- Carries one end of an upright pouch-handling unit, and the deck above it, in a benchtop instrument. Another support carries the far end. 1,000 a year.
- Datum: x outward from the unit's end face, y forward from the rearmost floor thread, z up from the floor (mm).
- Floor: M4 threads at x 10.5, y 0, 30 and 80.
- Unit: fills x below 0 from z 46.5 up. M4 threads in its end face at y 32, z 60.5 and 108.5.
- Deck: underside at z 130.5; M3 screws come down at x 13, y 4 and 35. Its front needs support as far as y 117.
- A loading bay hangs from the deck to z 114.3, between y 49 and 71.5.
- A drip tray, 40.8 wide and 8 high, passes through from y 32.9 and rests at z 33.5.
- A 4 mm hose is tied at y 20, z 29.
- Loads: half the unit's estimated 2.5 kg; 11 N down at y 117 from a user's push.
- Dry, 15 to 30 °C.

One piece must join floor, unit and deck, and let a tray and a loading bay pass. I laser-cut it from 1.9 mm aluminium 5052 and bend it to a channel, with inside radii of one thickness.

- **Flanges:** both turn outward, toward the floor's threads and the deck's screws. The foot has three 4.5 mm holes; the top flange takes two pressed M3 nuts for the deck.
- **Front arm:** the web dips under the loading bay with 1.3 mm to spare, then rises again to the deck. It stands on edge, so it is stiff against a push from above. Just behind the rise it is 15.7 mm deep: 11 N × 45 mm / (1.9 × 15.7² / 6) = 6 MPa.
- **Tray window:** 41.7 × 8.2 mm, which leaves about 0.45 mm at each side and 0.2 mm above. Its lower edge carries the tray.
- **Hose:** two slots leave a 5 mm bridge for a cable tie, so no separate clip is needed.

CAD program (FreeCAD, mm):

```python
"""Left leg. The brief's datum lies at x 70, y 172, z 9.52 here; the axes point the same ways."""

import math

import FreeCAD as App
import Part
from FreeCAD import Vector

SHEET = 1.52
FOOT_H = 8
FLOOR = FOOT_H + SHEET
HALF = 104
CLEAR = {2.5: 2.9, 3: 3.4, 4: 4.5}
CLINCH = {2.5: 4.2, 3: 4.2, 4: 5.4}
LEG_X, LEG_Y = 80.5, (172, 202, 252)
TANK_AXIS = 29
PLATE_HALF = 70
LEDGE_Z = 123.5
PLATE_TOP = 140
LEG_T, LEG_REACH, HOSE_TIE_Y = 1.9, 289, 192
TRAY_Z = 43
TRAY_H = 8
TRAY_Y = (205, 245.5, 256)
LEG_SCREWS = [(204, 70), (204, 118)]  # y, z
BAY = [(64.5, 183.5), (64.5, 224), (75, 224), (75, 235), (69.5, 235), (69.5, 240.5)]
DECK_SCREWS = [(x, y) for x in (-83, 83) for y in (176, 207)]


def rods(points, d, z0, z1):
    """Upright cylinders from z0 to z1."""
    return [Part.makeCylinder(d / 2, z1 - z0, Vector(x, y, z0)) for x, y in points]


def slab(x0, x1, y0, y1, z0, z1):
    return Part.makeBox(x1 - x0, y1 - y0, z1 - z0, Vector(x0, y0, z0))


def outline(points, radii):
    """A face through the corners, each rounded to its own radius; 0 leaves it sharp."""
    corners = []  # start, middle and end of each corner's arc
    for i, (p, r) in enumerate(zip(points, radii)):
        if not r:
            corners.append((p, None, p))
            continue
        u = (points[i - 1] - p).normalize()
        v = (points[(i + 1) % len(points)] - p).normalize()
        half = u.getAngle(v) / 2
        reach = r / math.tan(half)
        middle = p + (u + v).normalize() * (r / math.sin(half) - r)
        corners.append((p + u * reach, middle, p + v * reach))
    edges = []
    for i, (start, middle, end) in enumerate(corners):
        if middle is not None:
            edges.append(Part.Arc(start, middle, end).toShape())
        edges.append(Part.makeLine(end, corners[(i + 1) % len(corners)][0]))
    return Part.Face(Part.Wire(edges))


def slot(y, z, length, width):
    """A slot along y, cut through in x."""
    r = width / 2
    a = length / 2 - r
    wire = Part.Wire([
        Part.makeLine(Vector(0, y - a, z - r), Vector(0, y + a, z - r)),
        Part.Arc(Vector(0, y + a, z - r), Vector(0, y + a + r, z), Vector(0, y + a, z + r)).toShape(),
        Part.makeLine(Vector(0, y + a, z + r), Vector(0, y - a, z + r)),
        Part.Arc(Vector(0, y - a, z + r), Vector(0, y - a - r, z), Vector(0, y - a, z - r)).toShape(),
    ])
    return Part.Face(wire).extrude(Vector(HALF, 0, 0))


LEG_NUTS = [(s * LEG_X, y) for s in (-1, 1) for y in LEG_Y]
tray_front = TRAY_Y[1]

# The section of the bent sheet; inside radii are LEG_T
section = outline(
    [Vector(x, 0, z) for x, z in [
        (88, FLOOR),
        (PLATE_HALF, FLOOR),
        (PLATE_HALF, PLATE_TOP),
        (89, PLATE_TOP),
        (89, PLATE_TOP - LEG_T),
        (PLATE_HALF + LEG_T, PLATE_TOP - LEG_T),
        (PLATE_HALF + LEG_T, FLOOR + LEG_T),
        (88, FLOOR + LEG_T),
    ]],
    [0, 2 * LEG_T, 2 * LEG_T, 0, 0, LEG_T, LEG_T, 0],
)
leg = section.extrude(Vector(0, LEG_REACH, 0))
leg = leg.cut(slab(0, HALF, BAY[2][1] - 3.5, LEG_REACH, LEDGE_Z - 1, PLATE_TOP))  # the arm passes under the loading bay
leg = leg.fuse(slab(PLATE_HALF, PLATE_HALF + LEG_T, BAY[-1][1] + 3.5, LEG_REACH, LEDGE_Z - 1, PLATE_TOP)).removeSplitter()

side = [(165, 0), (266, 0), (266, 58), (215, 95), (LEG_REACH, 125), (LEG_REACH, 150), (169, 150), (169, 95), (165, 40)]
profile = outline([Vector(0, y, z) for y, z in side], [8] * len(side))
leg = leg.common(profile.extrude(Vector(HALF, 0, 0)))

# a bridge for the hose's tie
cuts = [slot(HOSE_TIE_Y, FLOOR + TANK_AXIS + dz, 7, 3) for dz in (-4, 4)]
cuts.append(slab(0, HALF, TRAY_Y[0] - 0.6, tray_front + 0.6, TRAY_Z, TRAY_Z + TRAY_H + 0.2))
cuts += [Part.makeCylinder(CLEAR[4] / 2, HALF, Vector(0, y, z), Vector(1, 0, 0)) for y, z in LEG_SCREWS]
cuts += rods(LEG_NUTS[3:], CLEAR[4], FLOOR, FLOOR + LEG_T)
cuts += rods(DECK_SCREWS[2:], CLINCH[3], PLATE_TOP - LEG_T, PLATE_TOP)
for tool in cuts:
    leg = leg.cut(tool)

result = leg.removeSplitter()
Part.show(result)
```
